A floor-standing laboratory machine needs a removable back, 300 a year, that carries its sockets and lets out cooling air. From the middle of its lower edge, with x to the right as seen from the machine's front, M4 threads wait in the frame at x ±244, heights 41.5, 245, 318 and 521.5 mm, and in the base's underside at x ±180, 14 mm in from the rear face. At height 75 mm sit a mains inlet (66 x 34 mm, x -40, screws 78 mm apart), a 19 mm key switch (x 35) and a nine-pole D-sub (x 85, jack posts 25 mm apart). The back's own earth lead plugs onto a 6.3 mm tab, spot-welded inside at x -150, height 95 mm. Warm air arrives between heights 110 and 250 mm. Two lid hinges, 60 mm wide at x ±170, reach down to 526 mm, and the back must come off with the lid in place. The housing is 554 mm wide and 560 mm high; staff wipe it with disinfectant.

This is a large flat cover with many openings, so I cut it by laser from 1.5 mm DC01 and fold one edge. Powder coat stands up to the wiping. It can also insulate the panel from the frame, so the earth tab is welded on before coating and its blade masked. The model still lacks this tab.

The face is 548 mm wide and 558 high, a little inside the housing. Its lower edge turns in by 25 mm over a width of 470. That sill stiffens the edge and takes two screws from below; eight more go into the frame from behind.

At the top, two notches 62 mm wide start 525 mm up. They leave 1 mm round each hinge, so the panel pulls straight back without touching the lid.

For the air I use 7 columns of 13 slots, 60 x 4 mm, at heights of 120 to 240 mm. They open about 215 cm², and a 4 mm slot keeps fingers out. The D-sub's window and its jack-post holes run together into one cross-shaped opening. Outer edges and the slots' outside are broken by 0.3 mm for the hands that lift it. The sill's two ends get the same break in a cut of their own: they are 22 mm long, and the program's general pass leaves edges up to 25 mm sharp, here just where hands lift the panel. The flat blank is brushed before it is folded, so the short round of the fold, which the model leaves plain, is broken with them.

CAD program (build123d, mm):

```python
"""Rear panel. Carries the mains inlet, the key switch and the host port"""

from build123d import *

WIDTH = 554
SKIN = 1.5
EDGE_BREAK, BRUSH_REACH = 0.3, 25  # sheet too large to tumble is brushed; break_edges passes over edges up to 25 mm long, so the sill's ends are broken by a cut of their own
UNDERSIDE = 30
TOP = 590
HALF = WIDTH / 2
SILL = 25
SLOT, SLOT_PITCH = (60, 4), (67, 10)
REAR_SLOTS, REAR_LOW = (7, 13), 150
SILL_HALF = 235
BASE_T = 6
DECK_T = 5
ROOF_T = 3
BASE_TOP = UNDERSIDE + SKIN + BASE_T
ROOF_LOW = TOP - SKIN - ROOF_T
POST_H = (ROOF_LOW - BASE_TOP - DECK_T) / 2
DECK_LOW = BASE_TOP + POST_H
DECK_TOP = DECK_LOW + DECK_T
POST_X = 262
POST_HOLE = 18
POST_END = 34
PANEL_ZS = [foot + z for foot in (BASE_TOP, DECK_TOP) for z in (POST_END, POST_H - POST_END)]
SILL_XS = (-180, 180)
SILL_HOLE = 14
HINGE_X = 170
HINGE_Z = 603
HINGE_W = 60
LEAF_L = 47
LEAF_GAP = 1
SOCKET_Z, INLET_X, INLET, INLET_PITCH, KEY_X, KEY_D = 105, -40, (66, 34), 78, 35, 19
HOST_X = 85
HOST = (20.5, 11.4)
HOST_PITCH = 25
JACK_HOLE = 3.2
CLEARANCE = {3: 3.4, 4: 4.5, 5: 5.5, 6: 6.6, 8: 9}
FRONT = (0, -1, 0)
UP = (0, 0, 1)
DOWN = (0, 0, -1)
STANDING = (Align.CENTER, Align.CENTER, Align.MIN)
CUT = Mode.SUBTRACT


def block(xs, ys, zs, mode=Mode.ADD):
    """A box between two values on each axis."""
    with Locations((min(xs), min(ys), min(zs))):
        Box(*(abs(b - a) for a, b in (xs, ys, zs)), align=Align.MIN, mode=mode)


def about(half, middle=0):
    return middle - half, middle + half


def rods(starts, way, d, length, mode=Mode.ADD):
    with Locations(*[Plane(start, z_dir=way) for start in starts]):
        Cylinder(d / 2, length, align=STANDING, mode=mode)


def holes(starts, way, d, depth):
    rods(starts, way, d, depth, CUT)


def outline(points, plane=Plane.XY):
    """A sketch through points (u, v), or (u, v, radius) where a corner is rounded."""
    with BuildSketch(plane) as sketch:
        with BuildLine():
            Polyline(*[p[:2] for p in points], close=True)
        make_face()
        for p in points:
            if len(p) > 2:
                fillet(sketch.vertices().sort_by_distance((p[0], p[1], 0))[0], p[2])
    return sketch.sketch


def windows(plane, spots, size, r, depth):
    with BuildSketch(plane) as sketch, Locations(*spots):
        RectangleRounded(*size, r)
    extrude(sketch.sketch, depth, dir=plane.z_dir, mode=CUT)


def slots(outside, inward, middle, lowest, count, edge):
    """A field of ventilation slots, their edges broken on the panel's outside."""
    with BuildSketch(outside) as sketch, Locations((middle, lowest + (count[1] - 1) * SLOT_PITCH[1] / 2)), GridLocations(*SLOT_PITCH, *count):
        SlotOverall(*SLOT)
    extrude(sketch.sketch, SKIN, dir=inward, mode=CUT)
    if edge:
        chamfer(edges(Select.LAST).filter_by(GeomType.CIRCLE).filter_by(lambda e: outside.contains(e.arc_center)), edge)


def flange(corner, out, up, length, height, t, r=None, leg=None):
    """A square bend and its leg. corner: the middle of the outer mould line; out: along the sheet toward it; up: along the leg."""
    outer = (r or t) + t
    plane = Plane(corner, x_dir=out, z_dir=Vector(out).cross(Vector(up)))
    with BuildSketch(plane) as bend, Locations((-outer, outer)):
        Circle(outer)
        Circle(outer - t, mode=CUT)
        Rectangle(outer, outer, align=(Align.MIN, Align.MAX), mode=Mode.INTERSECT)
    extrude(bend.sketch, length / 2, both=True)
    if height > outer:
        extrude(outline([(-t, outer), (0, outer), (0, height), (-t, height)], plane), (leg or length) / 2, both=True)


def creases(part):
    """The edges at which two faces meet at an angle."""
    normals = {}
    for face in part.faces():
        for edge in face.edges():
            normals.setdefault(edge, []).append(face.normal_at(edge @ 0.5))
    return [edge for edge, pair in normals.items() if pair[0].get_angle(pair[-1]) > 10]


def break_edges(sheet, edge, reach=BRUSH_REACH):
    """Breaks the outline and the windows of a sheet piece on both faces; with edge = 0 they stay as cut."""
    if edge:
        chamfer([e for e in creases(sheet.part) if e.length > reach and not e.is_closed], edge)


PANEL_SCREW_X = POST_X - POST_HOLE
SOCKET_SCREW_XS = about(INLET_PITCH / 2, INLET_X)
edge = EDGE_BREAK

bend, face = 2 * SKIN, Plane.XZ
up = lambda spots: [(x, 0, z - UNDERSIDE) for x, z in spots]
with BuildPart() as panel:
    block(about(HALF - bend), (-SKIN, 0), (bend, TOP - 2 - UNDERSIDE))
    flange((0, 0, 0), DOWN, FRONT, 2 * SILL_HALF, SILL, SKIN)
    holes([(x, -SILL_HOLE, 0) for x in SILL_XS], UP, CLEARANCE[4], SKIN)
    holes(up((s * PANEL_SCREW_X, z) for s in (-1, 1) for z in PANEL_ZS), FRONT, CLEARANCE[4], SKIN)
    for s in (-1, 1):  # it comes off past the hinges
        block(about(HINGE_W / 2 + LEAF_GAP, s * HINGE_X), (-SKIN, 0), (HINGE_Z - LEAF_L - LEAF_GAP - UNDERSIDE, TOP), CUT)
    break_edges(panel, edge)
    for s in (-1, 1):  # the sill's ends, on both faces, up to the fold
        for z, out in ((0, -1), (SKIN, 1)):
            corner = [(s * (SILL_HALF - edge - 1), z + out), (s * (SILL_HALF + 1), z + out), (s * (SILL_HALF + 1), z - out * (edge + 1))]
            extrude(outline(corner, Plane.XZ.offset(bend)), SILL, dir=FRONT, mode=CUT)
    holes(up([(KEY_X, SOCKET_Z)]), FRONT, KEY_D + 0.2, SKIN)
    holes(up((x, SOCKET_Z) for x in SOCKET_SCREW_XS), FRONT, CLEARANCE[3], SKIN)
    windows(face, [(INLET_X, SOCKET_Z - UNDERSIDE)], INLET, 1, SKIN)  # IEC 60320 C20 module
    for long, high in (HOST, (HOST_PITCH + JACK_HOLE, JACK_HOLE)):  # D-sub DE-9, mounted from behind
        block(about(long / 2, HOST_X), (-SKIN, 0), about(high / 2, SOCKET_Z - UNDERSIDE), CUT)
    slots(face, FRONT, 0, REAR_LOW - UNDERSIDE, REAR_SLOTS, edge)

result = panel.part
```
